A print head hangs in front of a robot and is set to height by hand; this is the rear half of the clamp that holds it. Heights are from the nozzles, other positions from the head's centre: the head is 156 x 42 mm with round ends, and two tabs of its cap, 20 wide and 4 thick, stand 3 mm out at the back at 87 mm, 40 mm to each side. The front half meets this one on planes at 45° through the centres of the round ends, with M3 screws across them 74 mm to each side, 17 mm forward, at 66 and 85 mm. Behind is a column 100 wide and 12 deep, its face 26 mm back, with M4 threads in both flanks 5 mm behind that face, now at 22 and 42 mm. The column now runs from 10 to 105 mm; from 85 mm up a crossbar leaves it on both sides, flush with its face, with notches beside the column for the clamp, 10.5 mm wide and up to 93.5 mm. The head must go 10 mm up and 30 down, weighs 1.3 kg and may be pushed back with 135 N at 20 mm; 20 a year.

The piece has two jobs, to grip the head and to slide on the column, and printing it in PA12 joins them without a bracket.

The ring part is 33 mm high, from 59 to 92 mm, with walls of 5 mm at the back and ends. Two pockets in its top edge take the cap's tabs, so the head hangs safely before any screw is tight. The M3 nuts sit in open traps, 5.8 mm wide, 9 mm behind the parting. A gap of 1 mm between the halves lets them draw tight.

Two ears, 9.8 mm thick, embrace the column with 0.2 mm of play a side; the height screws pull that out. The ears' slots are 4.5 mm wide, and their ends stop the screws at exactly 10 up and 30 down. A 4 mm apron joins the ears below the ring. The backs of ring and apron lie flat on the column, so a push on the head presses the apron there, and the screws only have to hold its height and keep it from tipping. That is hardest with the head 30 mm down: the column then ends 40 mm above the nozzles, and 135 N at 20 mm tip the clamp about that end with 2.7 N m, or 3.1 N m with the head's weight. Even if the lower screws do nothing, the two upper ones, 32 mm above that end, hold this with 50 N each, which is little for M4.

CAD program (FreeCAD, mm):

```python
"""Head clamp."""

import math
import FreeCAD as App
import Part
from FreeCAD import Vector

HALF_L = 200
CARRIER_Y = (36, 48)
COLUMN_HALF = 50
HEIGHT_SCREW_Z = (70, 90)
HEIGHT_SCREW_Y = 43
HEAD_RANGE = (-30, 10)  # drawn raised; 30 lower the nozzles stand 18 above the slab
HEAD_Y, HEAD_Z = -274, 48
HEAD_W = 156
HEAD_R = 21
HEAD_END = HEAD_W / 2 - HEAD_R
CASE_TOP = 87
CLAMP_Z, CLAMP_HALF, CLAMP_FRONT, CLAMP_BACK, CLAMP_CHAMFER = (59, 92), 83, -31, 26, 18
CLAMP_SCREW_R, CLAMP_SCREW_Z, CLAMP_NUT, CLAMP_SLIT = 24.4, (66, 85), 9, 1
EAR_T, EAR_Z, EAR_PLAY = 10, (3, 83), 0.2  # the play comes off each ear's inner face; the height screws take it up
CAP_TAB_X, CAP_TAB_W, CAP_TAB_OUT = 40, 20, 3  # the head hangs by two tabs of its cap in the clamp
CLEARANCE = {2: 2.4, 2.5: 2.9, 3: 3.4, 4: 4.5, 5: 5.5, 6: 6.6}


def upright(shape):
    """The shape's edges that run along z."""
    return [e for e in shape.Edges if abs(e.tangentAt(e.FirstParameter).z) > 0.99]


def slot(a, b, width, depth):
    """A slot between the centres a and b, extruded along the vector depth."""
    tip = (b - a).normalize() * (width / 2)
    side = tip.cross(depth).normalize() * (width / 2)
    edges = [
        Part.LineSegment(a + side, b + side).toShape(),
        Part.Arc(b + side, b + tip, b - side).toShape(),
        Part.LineSegment(b - side, a - side).toShape(),
        Part.Arc(a - side, a - tip, a + side).toShape(),
    ]
    return Part.Face(Part.Wire(edges)).extrude(depth)


def pad(corners, low, high):
    """Extrudes a polygon of corners (x, y) between two heights."""
    points = [Vector(x, y, low) for x, y in corners]
    return Part.Face(Part.makePolygon(points + points[:1])).extrude(Vector(0, 0, high - low))


def block(x0, x1, y0, y1, z0, z1):
    return Part.makeBox(abs(x1 - x0), abs(y1 - y0), abs(z1 - z0), Vector(min(x0, x1), min(y0, y1), min(z0, z1)))


def cap_tabs(play):
    tabs = []
    for s in (-1, 1):
        half_w, half_h = CAP_TAB_W / 2 + play, CAP_TAB_OUT + play
        tab = block(s * CAP_TAB_X - half_w, s * CAP_TAB_X + half_w, HEAD_R - half_h, HEAD_R + half_h, CASE_TOP, CLAMP_Z[1])
        tabs.append(tab.makeFillet(1 + play, upright(tab)))
    return tabs


def clamp_screw_frame(s):
    """y runs along a clamp screw toward its nut, from the slit; z is up."""
    out = math.sqrt(0.5)
    origin = Vector(s * (HEAD_END + CLAMP_SCREW_R * out), -CLAMP_SCREW_R * out, 0)
    return App.Placement(origin, App.Rotation(Vector(0, 0, 1), -45 * s))


def clamp_ring():
    """The back of the clamp's ring round the head, parted at two slits across its cut corners."""
    reach, shift = 40, CLAMP_SLIT / math.sqrt(2)
    ring = pad([(-CLAMP_HALF, CLAMP_BACK), (-CLAMP_HALF, CLAMP_FRONT + CLAMP_CHAMFER), (CLAMP_CHAMFER - CLAMP_HALF, CLAMP_FRONT),
                (CLAMP_HALF - CLAMP_CHAMFER, CLAMP_FRONT), (CLAMP_HALF, CLAMP_FRONT + CLAMP_CHAMFER), (CLAMP_HALF, CLAMP_BACK)], *CLAMP_Z)
    ring = ring.makeFillet(2, [e for e in upright(ring) if e.CenterOfMass.y > CLAMP_BACK - 0.1])
    cuts = [
        slot(Vector(-HEAD_END, 0, CLAMP_Z[0]), Vector(HEAD_END, 0, CLAMP_Z[0]), 2 * HEAD_R, Vector(0, 0, CLAMP_Z[1] - CLAMP_Z[0])),
        pad([(-HEAD_END, shift), (-HEAD_END - reach, shift - reach), (HEAD_END + reach, shift - reach), (HEAD_END, shift)], *CLAMP_Z),
    ]
    for s in (-1, 1):
        frame = clamp_screw_frame(s).toMatrix()
        for z in CLAMP_SCREW_Z:
            hole = Part.makeCylinder(CLEARANCE[3] / 2, 50, Vector(0, -25, z), Vector(0, 1, 0))
            # traps for the nuts
            trap = block(s * 4 - 7.5, s * 4 + 7.5, CLAMP_NUT, 30, z - 2.9, z + 2.9)
            cuts += [hole.transformed(frame), trap.transformed(frame)]
    for tool in cuts:
        ring = ring.cut(tool)
    return ring


ear_back, screw_y = -HEAD_Y - HALF_L - CARRIER_Y[0], -HEAD_Y - HALF_L - HEIGHT_SCREW_Y
play = (CLEARANCE[4] - 4) / 2
low, high = HEIGHT_SCREW_Z[0] - HEAD_Z - HEAD_RANGE[1] + play, HEIGHT_SCREW_Z[1] - HEAD_Z - HEAD_RANGE[0] - play

clamp = clamp_ring()
clamp = clamp.fuse(block(-COLUMN_HALF - EAR_T, COLUMN_HALF + EAR_T, HEAD_R + 1, CLAMP_BACK, EAR_Z[0], CLAMP_Z[0]))
for s in (-1, 1):  # the ears embrace the carrier's column; their slots end the travel
    clamp = clamp.fuse(block(s * (COLUMN_HALF + EAR_PLAY), s * (COLUMN_HALF + EAR_T), CLAMP_BACK, ear_back, *EAR_Z))
clamp = clamp.removeSplitter()
clamp = clamp.cut(slot(Vector(-CLAMP_HALF, screw_y, low), Vector(-CLAMP_HALF, screw_y, high), CLEARANCE[4], Vector(2 * CLAMP_HALF, 0, 0)))
for tab in cap_tabs(0.4):
    clamp = clamp.cut(tab)

result = clamp.removeSplitter()
Part.show(result)
```
